A small battery-powered camera rides on a toy robot's arm, and this part closes it from below, carries its cell and joins it to a mounting foot. Take the rear foot screw on the middle line as zero and heights from the seam with the upper shell, whose walls there are 1.5 mm thick and 35.7 mm apart outside, from −32.6 to +53.3 mm: the foot's top is at −6.7 mm, with 2 mm screws, 6 mm long, up through its 1.5 mm top at 0 and 13.5 mm; a cell of 31.5 × 20 × 6 mm is centred at 12 mm with its underside at the seam; the circuit board's underside is at +10.1 mm, and 2 mm screws pass up through it into the shell at −8.5 mm, 12 mm left, and 35.5 mm, 12 mm right. The lens panel has a flange from 50.2 to 51.45 mm, 30 mm wide and reaching down to −5.15 mm, and its front block, 26.8 mm wide, reaches down to −3.4 mm; 20,000 a year must survive drops.

I make a shallow tub of ABS, 6.7 mm deep with 1.5 mm walls, injection moulded and drawn straight down.

Two tall posts rise to the board, so the screws that close the camera also clamp the board against the shell. The screw heads sink deep into the posts from below, which lets 8 mm screws do. A stout rib ties the foot of each post to the side wall and stiffens it against drops.

Two bosses take the foot's screws, with blind holes ending 1.1 mm under the cell. The foot's 6 mm screws reach 4.5 mm in and stay 2.2 mm below it. An 8 mm screw meant for the posts would dig 0.9 mm into that last 1.1 mm and could push it up into the cell, so the two lengths must differ in colour. The bosses and two cross ribs all end at the seam's height and form a level bed for the cell, which leaves 4.1 mm between cell and board. The cell must be glued to this bed, for nothing else holds it in a drop.

At the front, a low rib and the end wall form a slot that traps the lens panel's flange, and a notch in the wall lets its front block through. The panel therefore needs no screws. The rear sides are stepped back at the seam.

The part in CadQuery (millimetres):

```python
"""Camera base. x runs ahead, y to the left, z up; the brief's zero, on the rear foot screw at the seam's height, is at x = 41.5, y = 0, z = 31."""

import math
import cadquery as cq

DRAFT, PIN_DRAFT = 0.8, 0.55  # degrees: on walls; on core pins and slim bosses
RIB = 1.2
SMALL = 2.0
PILOT = 0.78
BOSS = 2.2
HEAD = 1.9


def tan(degrees):
    return math.tan(math.radians(degrees))


CAMERA_FOOT = 24.3
CAMERA_SEAM = 31
CAMERA_WALL = 1.5
FOOT_SCREWS = [(41.5, 0), (55, 0)]
FACE_AT = 92
LENS_HEIGHT = 37.2
FACE_BACK = FACE_AT - 0.3
CAMERA_BOARD_AT = 41.1
CAMERA_SCREWS = [(33, 12), (77, -12)]


def prism(spot, length, width, z0, z1, draft=DRAFT):
    """A rectangle about spot at z0, drawn out to z1 and narrowing on the way by the draft."""
    less = 2 * abs(z1 - z0) * tan(draft)
    return (
        cq.Workplane("XY", origin=(*spot, z0))
        .rect(length, width)
        .workplane(offset=z1 - z0)
        .rect(length - less, width - less)
        .loft(ruled=True)
    )


def turned(profile, spot):
    """A profile of corners (radius, z), revolved about the vertical through spot."""
    return cq.Workplane("XZ", origin=(*spot, 0)).polyline(profile).close().revolve(360, (0, 0, 0), (0, 1, 0))


def post(spot, root, tip, d, draft=DRAFT):
    """A round boss or core pin, d across at its tip and widening toward its root."""
    return turned([(0, root), (d / 2 + abs(tip - root) * tan(draft), root), (d / 2, tip), (0, tip)], spot)


def rib(spot, length, width, root, tip):
    """A drafted wall about spot, as long and wide as given at its tip."""
    return prism(spot, length, width, tip, root, -0.6)


def pilot(spot, mouth, floor, screw=SMALL):
    """The hole for a thread-forming screw, with a lead-in, true to size where the screw grips."""
    depth = floor - mouth
    d = PILOT * screw - 2 * (depth - 1.5 * screw) * tan(PIN_DRAFT)
    r = d / 2 + depth * tan(PIN_DRAFT)
    return turned([(0, mouth - 0.1), (r + 0.4, mouth - 0.1), (r, mouth + 0.3), (d / 2, floor), (0, floor)], spot)


def counterbore(spot, mouth, seat, through, screw=SMALL):
    """Room for a screw's head from mouth to seat, and a clearance hole on from there."""
    r = HEAD * screw / 2 + 0.25
    return turned(
        [
            (0, mouth),
            (r + (seat - mouth) * tan(0.6), mouth),
            (r, seat),
            (screw / 2 + 0.2, seat),
            (screw / 2 + 0.15, through + 0.1),
            (0, through + 0.1),
        ],
        spot,
    )


def face_notch():
    """The opening for the face in the front wall, a little wider at the seam for draft."""
    top, bottom = CAMERA_SEAM + 0.1, LENS_HEIGHT - 9.7
    return (
        cq.Workplane("YZ", origin=(FACE_AT, 0, 0))
        .polyline([(13.75, top), (13.5, bottom), (-13.5, bottom), (-13.75, top)])
        .close()
        .extrude(5)
        .edges("|X")
        .edges("<Z")
        .fillet(2.3)
    )


def camera_tub(inset):
    """The tub's outside, with every wall moved inward by inset."""
    bottom, top = CAMERA_FOOT + inset, CAMERA_SEAM + 3
    lean = 0.5 / (top - CAMERA_FOOT)  # the sides run from y = 17 at the foot to 17.5 at the top

    def side(z):
        return 17 + lean * (z - CAMERA_FOOT) - inset * math.hypot(1, lean)

    section = (
        cq.Workplane("YZ")
        .polyline([(side(top), top), (side(bottom), bottom), (-side(bottom), bottom), (-side(top), top)])
        .close()
        .extrude(100)
        .edges("|X")
        .edges("<Z")
        .fillet(2.6 - inset)
    )
    back, front = 10, FACE_AT + 2.6
    ends = prism(((back + front) / 2, 0), front - back - 2 * inset, 40 - 2 * inset, CAMERA_SEAM, CAMERA_FOOT, 1)
    return section.intersect(ends)


def base_steps():
    """The rear of each side is stepped back under the shell."""
    return (
        cq.Workplane("XY", origin=(0, 0, CAMERA_SEAM - 2.8))
        .pushPoints([(16, 17.95), (16, -17.95)])
        .rect(22, 2.1)
        .extrude(3.8)
    )


floor = CAMERA_FOOT + CAMERA_WALL
base = camera_tub(0).cut(camera_tub(CAMERA_WALL)).cut(face_notch()).cut(base_steps())

# ribbed field underneath
grooves = cq.Workplane("XY", origin=(75.5, 0, CAMERA_FOOT - 1)).rarray(3, 1, 6, 1).rect(1, 14).extrude(1.4)
base = base.cut(grooves)

for x, y in CAMERA_SCREWS:
    middle = (y + math.copysign(16.4, y)) / 2
    base = base.union(rib((x, middle), 5, 16.4 - abs(y), floor - 0.3, CAMERA_SEAM - 0.1))
    base = base.union(post((x, y), floor - 0.3, CAMERA_BOARD_AT, 6.8))
for spot in FOOT_SCREWS:
    base = base.union(post(spot, floor - 0.3, CAMERA_SEAM, BOSS * SMALL))

base = base.union(rib((FACE_BACK - 0.7, 0), RIB, 24, floor - 0.3, floor + 2))
for x in (48, 65):
    base = base.union(rib((x, 0), RIB, 18, floor - 0.3, CAMERA_SEAM))

for spot in CAMERA_SCREWS:
    base = base.cut(counterbore(spot, CAMERA_FOOT, CAMERA_BOARD_AT - 1.6, CAMERA_BOARD_AT))
for spot in FOOT_SCREWS:
    base = base.cut(pilot(spot, CAMERA_FOOT, CAMERA_SEAM - 1.1))

result = base
```
